Background: a robot's disinfecting lamps stand in a ring round one central support, which also holds up the head above them.

- Its ends seat on two flanges whose shoulders face each other 947 mm apart. Each flange has a spigot, 78.96 mm across and 60 mm long, with four radial M6 threads in each of two rows, 11 and 29 mm from the shoulder, at 45 degrees to the robot's axes.
- It passes 86 mm holes in the sheets at foot and head.
- Fifteen leads run up inside, eight of them 5 mm thick; the flanges leave them a 60 mm opening.
- A strap pulls sideways with 200 N, 1,029 mm above the lower shoulder. No lasting bend.
- It stands in full UV-C light, and is an earth path between the flanges.
- 50 a year.

A tube is both post and cable duct. I take 6061-T6, 85 mm outside with a 4 mm wall, which passes the 86 mm holes and doesn't suffer under UV-C.

Drawn tube isn't round enough inside for a close spigot. Each end is therefore faced and bored to 79 mm, 62 mm deep, which leaves 0.04 mm of play and 2 mm beyond the spigot's tip. A 45 degree step leads back to the 77 mm bore, and a 0.5 mm chamfer leads the spigot in.

The weakest place is the first row of screw holes, where the wall is 3 mm: 200 × 1,018 / 13,740 = 15 MPa. The top moves about 1 mm, so stiffness is ample too.

Sixteen 6.6 mm holes, eight at each end, let the M6 screws through. The tube is left bare, so its seats conduct.

The model, in build123d:

```python
"""Column."""

from functools import cache
from build123d import *

CLEAR = {3: 3.4, 4: 4.5, 5: 5.5, 6: 6.6, 8: 9}  # ISO 273 clearance holes
LEAD_IN = 0.5
DECK_Z = 424
SKIN = 2
HOOD_Z = DECK_Z - SKIN
TOWER_PLATE_Z = HOOD_Z - SKIN
HEAD_Z = 1334
COLUMN_D = 85
COLUMN_WALL = 4
FLANGE_T = 10
SPIGOT_L = 60
CROSS_ROWS = (11, 29)
COLUMN_SEAT = (79, SPIGOT_L + 2)  # bored H7 in each end of the tube
DISC_T = 3
HANGER_L = 40
HEAD_FLOOR_Z = HEAD_Z + DISC_T
COLUMN_Z = (TOWER_PLATE_Z + FLANGE_T, HEAD_FLOOR_Z + HANGER_L)
DOWN = (Align.CENTER, Align.CENTER, Align.MAX)


def facing(origin, outward, across):
    """A place whose z points out of a face."""
    return Plane(origin, x_dir=across, z_dir=outward).location


def upright(x, y, z, outward):
    """A place on a wall: z outward, x level, y up the wall."""
    return facing((x, y, z), outward, Vector(0, 0, 1).cross(Vector(outward)))


def ring(radius, count, start=0):
    return [Rot(0, 0, start + 360 * k / count) * Pos(radius, 0) for k in range(count)]


def drill(places, d, depth):
    """Holes into the piece that is being built, down the z of each place."""
    with Locations(*places):
        Cylinder(d / 2, depth, align=DOWN, mode=Mode.SUBTRACT)


def outline(corners, radius=0):
    """A face through corners, which are rounded if a radius is given."""
    turn = sum(a[0] * b[1] - b[0] * a[1] for a, b in zip(corners, [*corners[1:], corners[0]]))
    with BuildSketch() as face:
        Polygon(*(corners if turn > 0 else corners[::-1]), align=None)
        if radius:
            fillet(face.vertices(), radius)
    return face.sketch


def section(*corners):
    """Half the section of a round piece, through (radius, z) corners, to revolve about z."""
    return Plane.XZ * outline(corners)


def cross_screws(end, way=1, radius=COLUMN_D / 2):
    """Two rows of four, from an end of the column inward."""
    return [at * upright(0, 0, end + way * z, (1, 0, 0)) for z in CROSS_ROWS for at in ring(radius, 4, 45)]


@cache
def make_column():
    """Each end is faced and bored; it stands on its flange's shoulder."""
    length, outside, bore, seat = COLUMN_Z[1] - COLUMN_Z[0], COLUMN_D / 2, COLUMN_D / 2 - COLUMN_WALL, COLUMN_SEAT[0] / 2
    foot = [(outside, 0), (seat + LEAD_IN, 0), (seat, LEAD_IN), (seat, COLUMN_SEAT[1]), (bore, COLUMN_SEAT[1] + seat - bore)]
    with BuildPart() as column:
        revolve(section(*foot, *((r, length - z) for r, z in foot[::-1])), Axis.Z)
        drill(cross_screws(0) + cross_screws(length, -1), CLEAR[6], 2 * COLUMN_WALL)
    return column.part


result = make_column()
```
